The outer sleeve of an SC plug: pushed to plug in, pulled to release. mm, z back from the nose.
- Adapter: outside 8.95 x 7.35; key 1.7 wide, 0.9 high, on one broad side. Two hooks on the narrow sides, in a path 5.4 wide, catch at z 5.5 with 2.3 of room behind. They rest 5.3 apart and release above 6.7.
- Inner frame: 5.35 wide, 5.8 round to z 10.5; then 6.6 high to z 19.5, corners cut 1.2 on the key side and 0.7 opposite. Ridges 2.8 wide, 6.7 across, z 4.4 to 5.5. Lugs 1.73 ±0.043 wide, 8.0 across, rear faces at z 9.1.
- The frame stays still while this part slides back 2.0, then draws the plug out. It must fit one way only and turn little on the lugs.
- Cable boot behind: 5.5 diameter, 5.9 from z 24.8.
- Hand force up to 20 N. Yearly need: 500,000.

Sliding on the frame and holding the adapter's sizes point to acetal, injection-moulded with two halves for the windows and two slides for the inside.

Each window ends at z 9.1 in a parallel slot 1.82 wide. Its end pushes the frame's lug forward, and its sides key the lug with 0.09 of play. A slot 1.8 wide, with 0.07, would be too tight at the limits: moulded to ±0.043 like the lug, it could be 1.757 wide and the lug 1.773, and they would bind by 0.016. At 1.82 the slot is at least 1.777 and clears the widest lug by 0.004. At the loosest, 1.863 on 1.687, the play is 0.176, which lets this part turn 1.3° each way. Inside, unequal corners match the frame's, so the key goes on one way.

Ramps beside the windows rise 1.0 in 1.9, or 28°. Sliding back 2.0 lifts the hooks to 7.3 across, 0.3 per side above the ridges. By then the bars at the front, which end at z 2.4, have met the ridges at 4.4 and draw the plug out.

The inside clears the frame by 0.1 per side and opens at the rear for the boot. Six ribs 0.2 high on each narrow side give the fingers a hold from about z 14. Snapping over the lugs strains the walls an estimated 3.7%, short of acetal's yield at about 9% but beyond its straight elastic range, so parts must be checked for set after assembly.

CAD program (CadQuery, mm):

```python
"""SC grip."""

import cadquery as cq
from math import radians, sqrt, tan

DRAFT = 0.5
SLOPE = tan(radians(DRAFT))
PLAY = 0.1
FIT = 0.2
EDGE = 0.15
SC_W = 7.35
SC_H = 8.95
KEY_W = 1.7
KEY_H = 0.9
SC_CATCH = 5.5
NECK_H = 5.3
CREST_H = 7.3
HOOK_ROOM = 2.3
RAMP_W = 5.4
ENTRY_W = 4.1
GRIP_L, GRIP_NOTCH, GRIP_CORNER, GRIP_STROKE, KEY_START, KEY_END = 25.9, 23.5, 0.6, 2.0, 6.2, 10.8
WINDOW_START, WINDOW_TAPER, WINDOW_KEY, WINDOW_END, WINDOW_W, WINDOW_END_W = 2.4, 5.3, 8.5, 9.1, 3.2, 1.82  # the end, at its narrowest, still clears the widest lug
VALLEY_W = 3.6  # the window stays wide under the hooks, so that its edges keep a land
LIP, CREST, VALLEY, HOOK_ROOM_END = 3.3, CREST_H / 2, NECK_H / 2, SC_CATCH + HOOK_ROOM
ENTRY = [(VALLEY - 0.5, 0), (LIP, 0), (CREST, 0.8), (CREST, WINDOW_START), (VALLEY - 0.5, WINDOW_START)]
RAMP = [(4.6, 0), (LIP - 0.3, 0), (CREST, WINDOW_START), (CREST, SC_CATCH - GRIP_STROKE + PLAY), (VALLEY, SC_CATCH), (VALLEY, HOOK_ROOM_END), (4.6, HOOK_ROOM_END)]
GRIP_RIB_START, GRIP_RIB_PITCH, GRIP_RIBS, GRIP_RIB_W, GRIP_RIB_H, PANEL_START = 14.2, 1.1, 6, 0.7, 0.2, 20.9
SC_BOOT_D = 5.9
SC_BOOT_SHOULDER = 24.5
FRAME_W = 5.35
FRAME_H = 6.6
FRAME_NOSE_D = 5.8
RIDGE_W = 2.8
CHANNEL_H = 7.3
FRAME_CHAMFERS = (0.7, 1.2)  # unequal, so that the grip goes on one way only
SC_COLLAR_D = 5.5
GRIP_STEP = 8.5


def round_solid(steps):
    """A solid of revolution under (diameter, z) pairs."""
    points = [(0, steps[0][1]), *[(d / 2, z) for d, z in steps], (0, steps[-1][1])]
    return cq.Workplane("XZ").polyline(points).close().revolve(360, (0, 0, 0), (0, 1, 0))


def drafted(profile, height):
    """A solid that widens by the draft from a closed profile to the given height."""
    start = profile.val()
    end = start.offset2D(abs(height) * SLOPE, "intersection")[0]
    return cq.Workplane(obj=cq.Solid.makeLoft([start, end.moved(cq.Location((0, 0, height)))]))


def frame_sections(z, play=0):
    """The frame's round nose, and its eight-sided rear."""
    plane = cq.Workplane("XY", origin=(0, 0, z))
    w, h, r = (FRAME_W + play) / 2, (FRAME_H + play) / 2, (FRAME_NOSE_D + play) / 2
    v = sqrt(r**2 - w**2)
    nose = (
        plane.moveTo(w, -v)
        .lineTo(w, v)
        .threePointArc((0, r), (-w, v))
        .lineTo(-w, -v)
        .threePointArc((0, -r), (w, -v))
        .close()
    )
    a, b = FRAME_CHAMFERS
    rear = plane.polyline(
        [(-w, a - h), (a - w, -h), (w - b, -h), (w, b - h), (w, h - b), (w - b, h), (a - w, h), (-w, h - a)]
    ).close()
    return nose, rear


def sc_grip_cores():
    """The rooms before and behind the step; the rear one has channels for the ridges and room for the boot."""
    nose, body = frame_sections(GRIP_STEP, FIT)
    front = drafted(nose, -GRIP_STEP)
    channels = cq.Workplane("XY", origin=(0, 0, WINDOW_TAPER)).rect(RIDGE_W + FIT, CHANNEL_H)
    reach = SC_BOOT_SHOULDER - GRIP_STROKE
    rear = (
        drafted(body, GRIP_L - GRIP_STEP)
        .union(drafted(channels, GRIP_L - WINDOW_TAPER))
        .union(round_solid([(FRAME_W, reach - 1), (SC_BOOT_D + PLAY, reach), (SC_BOOT_D + PLAY + 2 * SLOPE * (GRIP_L - reach), GRIP_L)]))
    )
    return front, rear


x, y = SC_W / 2, SC_H / 2
lean = x - SLOPE * y
window = [(WINDOW_W / 2, WINDOW_START), (VALLEY_W / 2, WINDOW_TAPER), (VALLEY_W / 2, HOOK_ROOM_END), (WINDOW_END_W / 2 + 0.3, HOOK_ROOM_END),
          (WINDOW_END_W / 2, WINDOW_KEY), (WINDOW_END_W / 2, WINDOW_END)]

grip = (
    cq.Workplane("XY")
    .polyline([(x, 0), (lean, y), (-lean, y), (-x, 0)])
    .close()
    .extrude(GRIP_L)
    .edges("|Z and >Y")
    .fillet(GRIP_CORNER)
    .faces("<Z")
    .edges("not <Y")
    .chamfer(EDGE)
)
key = cq.Workplane("XY", origin=(x - 0.2, 0, KEY_START)).box(KEY_H + 0.2, KEY_W / 2, KEY_END - KEY_START, centered=False)
opening = cq.Workplane("XZ").polyline(window + [(-u, z) for u, z in window[::-1]]).close().extrude(SC_H, both=True)
ramp = cq.Workplane("YZ").polyline(RAMP).close().extrude(RAMP_W / 2, both=True)
entry = cq.Workplane("YZ").polyline(ENTRY).close().extrude(ENTRY_W / 2, both=True)  # the bar that draws the plug out by its ridge
ribs = (
    cq.Workplane("XY")
    .pushPoints([(0, y, GRIP_RIB_START + i * GRIP_RIB_PITCH) for i in range(GRIP_RIBS)])
    .box(RAMP_W, 2 * GRIP_RIB_H, GRIP_RIB_W)
)
panel = cq.Workplane("XY", origin=(0, y, (PANEL_START + GRIP_NOTCH) / 2)).box(RAMP_W, 2 * GRIP_RIB_H, GRIP_NOTCH - PANEL_START)
notch = cq.Workplane("XY", origin=(0, 0, GRIP_L)).box(SC_COLLAR_D + 2 * PLAY, 2 * SC_H, 2 * (GRIP_L - GRIP_NOTCH))

grip = grip.union(key).cut(opening).cut(ramp).union(entry).union(ribs).union(panel).cut(notch)
grip = grip.mirror("XZ", union=True)
for core in sc_grip_cores():
    grip = grip.cut(core)

result = grip
```
